A quadcopter's battery is strapped to the flat top of its body, and this part lies between the two. It must stop the pack from sliding in hard turns and keep it off the screw heads.

Datum: the aircraft's centre, x toward the tail.
- The top plate is 34.4 mm wide. Screw heads 5.7 mm across and 1.65 mm high stand on it at x = ±31.5, y = ±13.2, and at x = 78.3, y = ±12.5.
- The pack weighs 175 g, has a base of about 75 x 35 mm and sits over the middle and rear of the plate.
- The strap is 20 mm wide, centred at x = 6.5, and runs down both sides of the plate.
- It must stay on the plate when the pack is changed.
- Sun, dust and dew; 500 a year, fitted by hand.

Grip and weather point to EPDM rubber. Cut from self-adhesive sheet with a simple die, it needs no mould and no separate gluing.

The sheet is 3 mm thick, so the pack rides 1.35 mm above the screw heads. At 31.6 mm wide the pad stays 1.4 mm inside each edge of the plate where the strap passes, so that the strap doesn't rub and lift it. It is 81.2 mm long over its rounded tips, from x = -19.6 to 61.6, which is longer than the pack and stops short of the other screws.

Two heads fall within that length, at x = 31.5. Notches 7 mm wide pass them with 0.65 mm all round. The notches repeat symmetrically about the pad's middle, so it can be stuck on either way round. A further pair lies 22 mm to each side of the middle, and both ends are cut back in a wide bay. The upper edge is square, as the die cuts it. Even a 0.4 mm round would take a mould or a second operation, and the pad does its work without one.

The part in CadQuery (millimetres):

```python
"""Battery pad. The origin is the middle of its underside, at x = 21, y = 0 from the aircraft's centre."""

import math
import cadquery as cq

PAD_W = 31.6
PAD_T = 3
PAD_HORN_X = 42.6
PAD_BAY_X = 19.8
PAD_BAY_R = 16
PAD_NOTCH_X, PAD_NOTCH_W, PAD_NOTCH_Y = (10.5, 22), 7, 9.7


def blend(before, corner, after):
    """Start, middle and end of the arc that rounds a corner (x, y, radius)."""
    at, r = cq.Vector(*corner[:2]), corner[2]
    a = (cq.Vector(*before[:2]) - at).normalized()
    b = (cq.Vector(*after[:2]) - at).normalized()
    half = a.getAngle(b) / 2
    return at + a * (r / math.tan(half)), at + (a + b).normalized() * (r / math.sin(half) - r), at + b * (r / math.tan(half))


def outline(corners):
    """A closed wire through corners (x, y, radius)."""
    blends = [blend(corners[k - 1], c, corners[(k + 1) % len(corners)]) for k, c in enumerate(corners)]
    last = blends[-1][2]
    wire = cq.Workplane("XY").moveTo(last.x, last.y)
    for start, middle, end in blends:
        wire = wire.lineTo(start.x, start.y).threePointArc((middle.x, middle.y), (end.x, end.y))
    return wire.close()


def battery_pad_corners():
    edge, w = PAD_W / 2, PAD_NOTCH_W / 2
    notches = [c for x in sorted(s * x for x in PAD_NOTCH_X for s in (-1, 1))
               for c in ((x - w, edge, 2), (x - w, PAD_NOTCH_Y, 3.2), (x + w, PAD_NOTCH_Y, 3.2), (x + w, edge, 2))]
    half = [(-PAD_BAY_X, 0, PAD_BAY_R), (-PAD_HORN_X, edge, 0.9), *notches, (PAD_HORN_X, edge, 0.9)]
    return half + [(-x, -y, r) for x, y, r in half]


result = outline(battery_pad_corners()).extrude(PAD_T)   # die-cut, so its edges are square
```
